Datum: the drone's vertical axis, heights from the floor; the four arms lie along ±x and ±y.

- Job: closes the hub of a folding toy drone over its circuit board, and stops the arms when open.
- Hub: floor top at 66.3, outside a sphere of radius 55 with its top at 74.6. Screws 1.4 × 4 come from below, heads seated at 65.4, at 17.6 along and 8.2 to each side of every arm line. The hub's opening reaches 21.6 out along the arms, and is cut in on the diagonals by cones of radius 27 centred 46.5 out. In it two cheeks flank each arm, 5.2 to 6.4 off its line; as far as 19.7 out they end 1 below the sphere, and the cover lies on them. Cross walls between them, 14.6 to 16.1 out, are 69.8 high.
- Arms: each hinges at 21.4 out, 64.9 up. Its upright back edge, 72.2 to 72.7 high, must stop at 19.8 out; below that the arm reaches 0.2 further in. Thrust and detent turn it with up to 29 mN m.
- Two 0.65 leads per arm arch up to height 75 at 15 out as it folds.
- Switch knob 3 × 2.4, top at 80.9, slides 2 mm across the axis, in a direction midway between the +x and −y arms; its 9 × 5 flange ends at 78.2.
- A 4 × 4 foam pad, 13.3 out and midway between the −x and −y arms, is pressed down at 71.35.
- The arms along ±y take clockwise propellers, those along ±x anticlockwise ones; users must see which.
- Top below 85.

The arm's back edge meets the cover about 7.5 mm above its hinge, so each stop takes 29 / 7.5 = 4 N. That is light enough for moulded ABS with 1 mm walls.

Each stop is a shoulder 10 mm wide. Only its top 0.9 mm can touch the arm; below that it steps back 0.35 mm, which clears the lower part of the arm's back, so the contact height is known. The shoulders are hollow, which keeps their own wall near 1 mm and gives the motor leads their room to arch. Solid flanks over the screw bosses would be about 2.7 mm thick, and the ABS would sink there. So a pocket of 1.6 × 1.5 mm cores each flank from below, between shoulder and boss, and leaves walls of about 1 mm. The flanks' sides are steep, at 70°, and stand on the near walls of the bosses; about 1.6 mm remains there, where gentler sides would leave 2 mm. The pockets open over the cheeks, and the cover still lies on 1.7 mm of each cheek's length.

The outside continues the hub's sphere and rises in the middle to a crown of 20.5 mm radius, about 80.9 mm high. The switch knob lies in a recess there, level with the rim, so it is not easily knocked. Its slot is 5 mm long, the knob plus its 2 mm travel.

Eight bosses take the screws from below, so none show on top. A small cross of ribs presses the foam. One or two raised dots beside each arm name its propeller.

The part in CadQuery (millimetres):

```python
"""Top cover."""

import math
import cadquery as cq

ARM_TURN = 45  # the angles below count from midway between two arms; the part is built turned back by this, with the arms along x and y
ARMS = {"front right": -ARM_TURN, "rear right": ARM_TURN, "rear left": 180 - ARM_TURN, "front left": 180 + ARM_TURN}
WALL = 1.0
DRAFT = 1.0
DOT_D, DOT_H, DOT_PITCH = 1.2, 0.25, 2  # one dot on clockwise propellers and beside their arms, two on the others
SCREW_L = 4
PILOT = 1.1
BOSS = 3.2
WEB_EDGE = [(19.8, 5.9), (25, 7.6), (32, 11.9), (39, 17.7)]
FLOOR_Z, FLOOR_T = 65.3, 1.0
DOME_R, DOME_TOP = 55, 74.6  # the sphere of the hub's rim
CROWN_R, CROWN_TOP, CROWN_BLEND = 20.5, 81.1, 5  # the sphere of the crown, and the blend round its foot
STOP_X, STOP_Z, STOP_H, STOP_W, STOP_RELIEF = WEB_EDGE[0][0], 73.2, 0.9, 10, 0.35  # shoulders on the top cover stop the open arms
STOP_FROM, STOP_FOOT_Z = 12.6, 69.7
FLANK_POCKET_AT, FLANK_POCKET = (17, 5.75), (1.6, 1.5)  # cores a shoulder's flank from below, between shoulder and boss
HOOD = [(15.2, 76.2), (10.5, 77.7)]  # the shoulders are hollow, and the motor leads arch into them as the arms fold
BRACE_TOP = 69.8
SIDE_AT = 20.5
SIDE_R = 26
CHEEK_BACK = 16.1
CHEEK_WALL = 6.45
EAR_X = 21.6
HUB_SCREW, HUB_SEAT_Z = (17.6, 8.2), 65.4
BARO_AT, BARO_FOAM, BARO_FOAM_Z = (0, -13.3), (4, 4, 2), 71.35
LEVER_TRAVEL = 2
CAP_FLANGE = (9, 5)
CAP_FLANGE_Z = 77.2
CAP_KNOB = (3, 2.4)
CAP_PLAY = 0.25
CAP_SEAT_Z = CAP_FLANGE_Z + WALL + CAP_PLAY


def tan(angle):
    return math.tan(math.radians(angle))


def turned(shape, angle):
    """The shape turned about the z axis."""
    return shape.rotate((0, 0, 0), (0, 0, 1), angle)


def post(at, d, z0, z1, draft=DRAFT):
    """A round post or hole, d across at z0, that narrows toward z1."""
    height = abs(z1 - z0)
    cone = cq.Solid.makeCone(d / 2, d / 2 - height * tan(draft), height, cq.Vector(*at, z0), cq.Vector(0, 0, z1 - z0))
    return cq.Workplane(obj=cone)


def pad(at, size, z0, z1, draft=DRAFT):
    """A rectangular rib or pocket, of that size at z0, that narrows toward z1."""
    less = abs(z1 - z0) * tan(draft)
    return (
        cq.Workplane("XY", origin=(*at, z0))
        .rect(size[0], size[1])
        .workplane(offset=z1 - z0)
        .rect(size[0] - 2 * less, size[1] - 2 * less)
        .loft(ruled=True)
    )


def dots(plane, count):
    """Raised marks in a row along the plane's x."""
    mark = post((0, 0), DOT_D + 0.4, -DOT_H, DOT_H, 35).val()
    return cq.Workplane(plane).rarray(DOT_PITCH, 1, count, 1).eachpoint(lambda loc: mark.moved(loc), True)


def four(shape, start=0):
    copies = cq.Workplane("XY")
    for k in range(4):
        copies = copies.add(turned(shape, start + 90 * k))
    return copies


def both(shape):
    return cq.Workplane("XY").add(shape).add(shape.mirror("XZ"))


def crown(inset=0.0):
    """The top cover's outer face, or one that far inside it."""
    dome_z, crown_z = DOME_TOP - DOME_R, CROWN_TOP - CROWN_R
    dome_r, crown_r, blend_r = DOME_R - inset, CROWN_R - inset, CROWN_BLEND + inset

    # the blend's centre, from its distances to the centres of the two spheres
    far, near, gap = DOME_R + CROWN_BLEND, CROWN_R + CROWN_BLEND, crown_z - dome_z
    rise = (far**2 - near**2 + gap**2) / (2 * gap)
    blend_x, blend_z = math.sqrt(far**2 - rise**2), dome_z + rise

    # angles from the z axis at which the arcs meet
    rim = math.acos((FLOOR_Z - dome_z) / dome_r)
    foot = math.atan2(blend_x, blend_z - dome_z)
    head = math.atan2(blend_x, blend_z - crown_z)

    def on_arc(x, z, r, angle):
        return (x + r * math.sin(angle), z + r * math.cos(angle))

    body = (
        cq.Workplane("XZ")
        .moveTo(0, FLOOR_Z)
        .lineTo(*on_arc(0, dome_z, dome_r, rim))
        .threePointArc(on_arc(0, dome_z, dome_r, (rim + foot) / 2), on_arc(0, dome_z, dome_r, foot))
        .threePointArc(on_arc(blend_x, blend_z, -blend_r, (foot + head) / 2), on_arc(blend_x, blend_z, -blend_r, head))
        .threePointArc(on_arc(0, crown_z, crown_r, head / 2), (0, crown_z + crown_r))
        .close()
        .revolve(360, (0, 0, 0), (0, 1, 0))
    )
    return turned(body, 33)


def cap_recess(grow=0.0):
    """The hollow in the crown in which the switch's cap slides, in the hub's own turn."""
    low, high, lean = CAP_SEAT_Z + WALL - grow, CROWN_TOP + 1, 1
    recess = (
        cq.Workplane("XY", origin=(0, 0, low))
        .slot2D(CAP_FLANGE[0] + 2 * grow, CAP_FLANGE[1] + 2 * grow)
        .workplane(offset=high - low)
        .slot2D(CAP_FLANGE[0] + 2 * (grow + lean), CAP_FLANGE[1] + 2 * (grow + lean))
        .loft(ruled=True)
    )
    return turned(recess, -ARM_TURN)


def sides(inset, lean):
    """The four cones that hollow the hub's sides."""
    low = FLOOR_Z - 8
    return four(post((SIDE_AT + SIDE_R, 0), 2 * (SIDE_R + inset + (FLOOR_Z - low) * tan(lean)), low, DOME_TOP + 2, lean), ARM_TURN)


def hub_room(inset, low):
    """The room under the top cover, with an ear over each cheek."""
    return pad((0, 0), (2 * (EAR_X - inset) + 0.3,) * 2, DOME_TOP + 1, low).cut(sides(WALL + inset, 2))


def hood_room():
    """The hollow of a shoulder, where the motor leads arch."""
    wall = STOP_X - STOP_RELIEF - WALL
    roof = [(wall, STOP_Z - 0.35), *[(x - 0.3, z - WALL) for x, z in HOOD]]
    return (
        cq.Workplane("XZ")
        .polyline([(roof[-1][0], FLOOR_Z), (wall + 0.08, FLOOR_Z), *roof])
        .close()
        .extrude(STOP_W, both=True)
        .intersect(pad((STOP_X, 0), (2 * STOP_X, STOP_W - 2 * WALL), FLOOR_Z, CROWN_TOP, 0.6))
    )


def make_top_cover():
    floor_top = FLOOR_Z + FLOOR_T
    under = (
        cq.Workplane("XY")
        .union(both(post(HUB_SCREW, BOSS + 0.2, DOME_TOP, floor_top)))
        .union(pad((CHEEK_BACK - 0.5, 0), (WALL + 0.2, 2 * HUB_SCREW[1] + WALL), CROWN_TOP, BRACE_TOP + 0.3, 0.6))  # a frame from the stop to the bosses
        .union(both(pad((CHEEK_BACK - 0.2, HUB_SCREW[1]), (3, WALL + 0.3), CROWN_TOP, floor_top + 0.4, 0.6)))
    )

    flank_w, flank_h = HUB_SCREW[1] + 0.2, STOP_Z - STOP_FOOT_Z - 0.1
    flank_top = flank_w - flank_h / tan(70)
    flanks = (  # flanks that reach over the two screw bosses
        cq.Workplane("YZ", origin=(STOP_FROM, 0, STOP_FOOT_Z))
        .polyline([(-flank_w, 0), (flank_w, 0), (flank_top, flank_h), (-flank_top, flank_h)])
        .close()
        .extrude(STOP_X - WALL - STOP_FROM)
    )
    shoulder_stop = (
        cq.Workplane("XZ")
        .polyline([
            (HOOD[-1][0], STOP_FOOT_Z), (STOP_X - STOP_RELIEF, STOP_FOOT_Z), (STOP_X - STOP_RELIEF, STOP_Z - STOP_H - STOP_RELIEF),
            (STOP_X, STOP_Z - STOP_H), (STOP_X, STOP_Z), *HOOD,
        ])
        .close()
        .extrude(STOP_W / 2, both=True)
        .union(flanks)
        .cut(crown(WALL / 2))
    )

    inside = cq.Workplane("XY").union(four(under))
    for size in ((BARO_FOAM[0], WALL + 0.15), (WALL + 0.15, BARO_FOAM[1])):  # presses the foam on the barometer
        inside = inside.union(turned(pad(BARO_AT, size, CROWN_TOP, BARO_FOAM_Z, 0.6), -ARM_TURN))
    inside = inside.union(cap_recess(WALL)).intersect(crown(WALL / 2))

    arm_gap = cq.Workplane("XY", origin=(STOP_X - STOP_RELIEF + 3, 0, floor_top)).box(
        6, 2 * CHEEK_WALL + 0.1, 10, centered=(True, True, False)
    )
    cover = (
        hub_room(0.1, floor_top)
        .union(post((0, 0), 2 * CHEEK_BACK, DOME_TOP, CROWN_TOP + 1))
        .intersect(crown())
        .cut(crown(WALL))
        .union(inside)
        .cut(four(arm_gap))
        .union(four(shoulder_stop))
        .cut(four(hood_room()))
        .cut(four(both(pad(FLANK_POCKET_AT, FLANK_POCKET, STOP_FOOT_Z, STOP_Z - 0.1 - WALL))))  # leaves the flanks one wall thick
    )

    (x0, z0), (x1, z1) = HOOD
    roof = cq.Plane(
        origin=((x0 + x1) / 2 + 0.6, 0, (z0 + z1) / 2 + 0.6 * (z0 - z1) / (x0 - x1)),
        xDir=(0, 1, 0),
        normal=(z1 - z0, 0, x0 - x1),
    )
    for k, turn in enumerate(ARMS.values()):
        cover = cover.union(turned(dots(roof, 1 + k % 2), turn - ARM_TURN))

    # the slot ends with the switch's travel, and takes a hard push
    slot = cq.Workplane("XY", origin=(0, 0, CAP_SEAT_Z)).box(CAP_KNOB[0] + LEVER_TRAVEL, CAP_KNOB[1] + 2 * CAP_PLAY, 3 * WALL)
    return (
        cover.cut(cap_recess())
        .cut(four(both(post(HUB_SCREW, PILOT + 0.05, floor_top, HUB_SEAT_Z + SCREW_L + 0.55, 0.8))))
        .cut(turned(slot, -ARM_TURN))
    )


result = make_top_cover()
```
